In a robot's ankle drive, a floating pulley block doubles a spring's pull, and this part joins its two sheaves. Each is a grooved ball bearing, 13 mm across and 6 mm wide, with a 4 mm bore. A crimped wire loop from the heel hooks over the lower one and pulls down with 308 N; a 1.2 mm rope runs under the upper one, with both strands going up at 154 N each. The block hangs freely beside the lower leg, and the ropes must be easy to fit by hand. The workshop needs two a year.

Both sheaves sit on one side of a single plate, so a rope can be laid in from the open side. A second plate would balance the pull, but it would have to come off each time.

The price is bending. A 0.8 mm washer puts the grooves 3.8 mm from the plate's face, or 6.3 mm from its middle: 308 N × 6.3 mm = 1.9 N m. I make the plate 14 mm wide and 5 mm thick. Across an M4 hole, bending and tension together give about 53 MPa, low for 6061-T6 aluminium.

The sheaves' screws go into tapped holes, so no nuts stand out at the back. The holes are 24 mm apart, which leaves 11 mm between the rims to work the crimped loop over the lower sheave. The outline is laser cut, with 3 mm corners that don't catch on the cables nearby.

The part in CadQuery (millimetres):

```python
"""Tackle plate."""

import cadquery as cq

TACKLE_PITCH = 24
TACKLE_T = 5

result = (
    cq.Workplane("YZ", origin=(0, 0, TACKLE_PITCH / 2))
    .box(14, TACKLE_PITCH + 14, TACKLE_T)
    .edges("|X")
    .fillet(3)
    .faces(">X")
    .workplane(origin=(0, 0, TACKLE_PITCH / 2))
    .rarray(1, TACKLE_PITCH, 1, 2)
    .hole(4)
)
```
